We need 1,200 a year of a small bracket for a vacuum ion source, ten in each. Five hold the lower ends and five the upper ends of the ceramic combs that carry an RF coil. Radii are from the source's axis, angles from the comb's middle plane.
- Shell: 242 mm bore, with two countersunk M2.5 × 8 screws at the same height, at +7.5° and −7.5°.
- Comb: 6 mm thick, standing parallel to the axis, outer edge at 108 mm. An M4 screw crosses it at 102 mm and clamps it by one face. The comb slides along the axis before it is tightened.
- Frame: an M4 screw parallel to the axis, at 115 mm and 0°, clamps the bracket to an 8 mm post.
- Live coil: reaches 88.2 mm beside the bracket; keep 3 mm clear.
- Load: the ten carry 5 kg and 20 N from springs, so 7 N each.
- Vacuum and a 150 °C bake; no closed holes.

One bracket must join shell, comb and post at both levels. All its cross holes lie at mid-thickness, so the same piece serves top and bottom.

It is laser cut from 10 mm 304L plate. At that thickness the M4 hole for the comb keeps 3 mm of steel above and below it. With a load of only 7 N, threads set the sizes.

A tongue 7 mm thick reaches in to 96 mm radius, 7.8 mm short of the coil. Its side is the comb's seat, 3 mm off the middle plane. The seat is milled after cutting, because a tilted face would tilt the comb.

The body starts at 110 mm radius, 2 mm behind the comb. Its outer face is an arc of 120.85 mm radius, so the screws draw the shell onto a matching curve and not onto two corners. The body is 44 mm wide to take both screws. Every hole runs right through and vents.

The part in build123d (millimetres):

```python
"""Comb bracket."""

from build123d import *

CORE = {2.5: 2.05, 3: 2.5, 4: 3.3, 5: 4.2, 6: 5}
CLEAR = {2.5: 2.9, 3: 3.4, 4: 4.5, 5: 5.5}
BODY_R = 123
WALL = 2
INNER_R = BODY_R - WALL
FIT_R = INNER_R - 0.15
PAIR_ANGLE = 7.5
SHROUD_SCREW = 2.5
SHROUD_TAP = 7.5
COMB_T = 6
COMB_SCREW = 4
COMB_SCREW_R = 102
BRACKET_T, BRACKET_W, BRACKET_IN, TONGUE_T, TONGUE_IN = 10, 44, 110, 7, 96
FRAME_R = 115
FRAME_SCREW = 4


def polar(r, angle, z=0):
    return Rot(0, 0, angle) * Pos(r, 0, z)


def radial(r, angle, z):
    """A place whose +z points away from the axis."""
    return polar(r, angle, z) * Rot(0, 90, 0)


def tapped(size, thread, depth):
    Hole(size / 2, thread)
    Hole(CORE[size] / 2, depth)


def bracket_outline(stock=0):
    with BuildSketch() as s:
        Circle(FIT_R)
        with Locations((BRACKET_IN, 0)):
            Rectangle(FIT_R, BRACKET_W, align=(Align.MIN, Align.CENTER), mode=Mode.INTERSECT)
        with Locations((TONGUE_IN, COMB_T / 2 - stock)):
            Rectangle(BRACKET_IN - TONGUE_IN, TONGUE_T + stock, align=Align.MIN)
        fillet(s.vertices(), 1)
    return s.sketch


with BuildPart() as p:
    extrude(bracket_outline(), BRACKET_T)
    with Locations([radial(FIT_R, side * PAIR_ANGLE, BRACKET_T / 2) for side in (-1, 1)]):
        tapped(SHROUD_SCREW, SHROUD_TAP, INNER_R - BRACKET_IN + 1)
    with Locations(Pos(COMB_SCREW_R, 0, BRACKET_T / 2) * Rot(90, 0, 0)):
        Hole(COMB_SCREW / 2, COMB_T + TONGUE_T)
    with Locations((FRAME_R, 0)):
        Hole(CLEAR[FRAME_SCREW] / 2)

result = p.part
```
